A thin disc that rolls on the ground beside a robot's paint spray needs a hub that turns on a fixed stainless steel pin without grease, in water, paint and grit, at about 190 rpm. The disc is 100 mm in diameter and 2 mm thick, with a 14 mm bore and three 3.4 mm holes on a 26 mm circle; the pin is 10 mm in diameter and leaves 11.5 mm between its head and the arm that carries it, with the head 0.25 mm from the disc's face that looks away from the arm. In normal work it carries only the disc and arm, but a stone can push with 150 N across the pin and a kerb with 125 N sideways at the disc's edge; make 400 a year.

Running dry on a steel pin in wet paint suits acetal: it slides without grease and hardly swells. The hub is round, so I turn it and drill three holes.

The bore is 10.2 mm and the length 11 mm, which leaves 0.5 mm of end play. A 13.7 mm spigot, 2 mm long, centres the disc. Behind it a flange of 36 mm diameter and 6 mm thickness backs the disc and gives M3 screws a full 6 mm of thread. With 8 mm screws the tips end flush. A 16 mm boss, 3 mm long, then keeps the flange off the arm.

A stone's 150 N presses with 150 / (10.2 × 11) = 1.3 MPa on average. The kerb is worse: 125 N at about 49 mm tilts the hub with 6.1 N m, which peaks near 30 MPa at the bore's ends. Acetal yields at about 65 MPa, so a short blow should pass.

CAD program (CadQuery, mm):

```python
"""Disc hub."""

import cadquery as cq

DISC_T = 2
DISC_PCD = 26
DISC_BORE = 14
DISC_HUB_D = 36
DISC_HUB_T = 6
DISC_HUB_L = 11
DISC_PIN_D = 10

DISC_HUB_BORE, DISC_SPIGOT, DISC_BOSS, DISC_FLANGE_Z = DISC_PIN_D + 0.2, DISC_BORE - 0.3, 16, DISC_T + DISC_HUB_T

hub = (
    cq.Workplane("XY")
    .circle(DISC_SPIGOT / 2)
    .extrude(DISC_T)
    .faces(">Z")
    .workplane()
    .circle(DISC_HUB_D / 2)
    .extrude(DISC_HUB_T)
    .faces(">Z")
    .workplane()
    .circle(DISC_BOSS / 2)
    .extrude(DISC_HUB_L - DISC_FLANGE_Z)
    .faces(">Z")
    .workplane()
    .hole(DISC_HUB_BORE)
    .polarArray(DISC_PCD / 2, 90, 360, 3)
    .hole(3)
)

result = hub
```
